The hollow bridge of a glue robot is open underneath; it needs closing, and the closing piece also serves as the tray on which a light cable chain rolls out. Take the middle of the bridge as x 0, the front edge of its end plates as y 0 and their undersides as the mounting plane: they have M4 threads at x ±225, y 7 and 55, between columns 460 apart. The front band's face is at y -1.5, the rear cover's inner face at y 98.5, and the chain's fixed end has M3 threads at x 18, y 68.5 and 87.5. Work on the table passes at least 80 mm below. The carriage that runs along the bridge passes 1.5 mm above the mounting plane, over y -7 to 13; a nut and pin behind its head pass at least 9 mm below the plane, between y -7 and 0. Yearly need: 300.

The plate is 1.5 mm steel, laser-cut, edges brushed, its front edge folded down, powder coated. With no upward folds the chain has a level floor over the whole width.

It is 459.4 wide, 0.3 mm clear of each column, and runs from y -1.5, flush with the band's face, to y 98.2, 0.3 short of the rear cover. Four 4.5 mm holes take the M4 screws from below, and two of 3.4 mm hold the chain's end.

The plate rests only on its ends. If it were flat, its own weight, 0.0115 N/mm, would bend it 5 x 0.0115 x 440⁴ / (384 x 210,000 x 28) = about 1 mm, and the chain would add a little. Upward a flat plate would be too weak: a push under its middle would lift it 440³ / (48 x 210,000 x 28) = 0.3 mm per newton, so about 8 N would take up the sag and the 1.5 mm above, and press it against the moving carriage. Its front edge therefore has a lip turned down, 8 mm high overall. That raises the 28 mm⁴ to about 209 and the push to about 40 N, and leaves the chain's floor flat; a harder push still reaches the carriage. With the lip the plate weighs 0.0122 N/mm and sags 5 x 0.0122 x 440⁴ / (384 x 210,000 x 209) = about 0.14 mm, so the lip clears the head's nut, 9 mm below the mounting plane, by about 0.8 mm. The free edges are broken 0.3 mm because people reach under the bridge.

CAD program (FreeCAD, mm):

```python
"""Bottom cover."""

import math

import FreeCAD as App
import Part
from FreeCAD import Vector

SHEET = 1.5
BEND_R = 1.5
BRUSHED_EDGE = 0.3  # on covers that are too large for the tumbler
CLEAR = {3: 3.4, 4: 4.5, 5: 5.5, 6: 6.6, 8: 9}
BOTH = (-1, 1)
COLUMN_X = 230
END_T = 10
END_Y = (383, 481.5)
END_SCREW_X = COLUMN_X - END_T / 2
BOTTOM_SCREWS = (390, 438)
BOTTOM_LIP = 8  # the head's nut passes 9 below the cover's top
CHAIN_Y = 461
CHAIN_X = 18
LINK_SCREW = 9.5


def holes(part, seats, d, depth):
    return part.cut([Part.makeCylinder(d / 2, depth, Vector(x, y, z - depth)) for x, y, z in seats])


def break_cut_edges(part):
    """Breaks a cover's free cut edges on both faces; round holes lie under heads and nuts. The brush leaves a small round, drawn as a chamfer."""
    box = part.BoundBox
    cut = []
    for edge in part.Edges:
        c = edge.CenterOfMass
        at_cut = abs(c.x - box.XMin) < 0.01 or abs(c.x - box.XMax) < 0.01 or abs(c.y - box.YMax) < 0.01 or abs(c.z - box.ZMin) < 0.01
        if at_cut and abs(edge.Length - SHEET) > 0.01:
            cut.append(edge)
    return part.makeChamfer(BRUSHED_EDGE, cut)


def make_bottom_cover(brushed=True):
    """Closes the beam from below and is the chain's tray; its front lip stiffens it, so that it takes about 40 N from a hand below to lift it against the carriage. z = 0 is its top."""
    start = 0.3 - COLUMN_X
    back = END_Y[1] - END_Y[0] - 0.3
    outer_r = BEND_R + SHEET
    bend = Vector(start, BEND_R, -outer_r)
    diagonal = Vector(0, -math.sqrt(0.5), math.sqrt(0.5))

    top_back = Vector(start, back, 0)
    top_bend = Vector(start, BEND_R, 0)
    front_bend = Vector(start, -SHEET, -outer_r)
    front_lip = Vector(start, -SHEET, -BOTTOM_LIP)
    inner_lip = Vector(start, 0, -BOTTOM_LIP)
    inner_front = Vector(start, 0, -outer_r)
    inner_top = Vector(start, BEND_R, -SHEET)
    inner_back = Vector(start, back, -SHEET)

    section = Part.Wire([
        Part.LineSegment(top_back, top_bend).toShape(),
        Part.Arc(top_bend, bend + diagonal * outer_r, front_bend).toShape(),
        Part.LineSegment(front_bend, front_lip).toShape(),
        Part.LineSegment(front_lip, inner_lip).toShape(),
        Part.LineSegment(inner_lip, inner_front).toShape(),
        Part.Arc(inner_front, bend + diagonal * BEND_R, inner_top).toShape(),
        Part.LineSegment(inner_top, inner_back).toShape(),
        Part.LineSegment(inner_back, top_back).toShape(),
    ])
    p = Part.Face(section).extrude(Vector(2 * (COLUMN_X - 0.3), 0, 0))
    p = holes(p, [(s * END_SCREW_X, y - END_Y[0], 0) for s in BOTH for y in BOTTOM_SCREWS], CLEAR[4], SHEET)
    p = holes(p, [(CHAIN_X, CHAIN_Y - END_Y[0] + s * LINK_SCREW, 0) for s in BOTH], CLEAR[3], SHEET)
    if brushed:
        p = break_cut_edges(p)
    return p


result = make_bottom_cover()
Part.show(result)
```
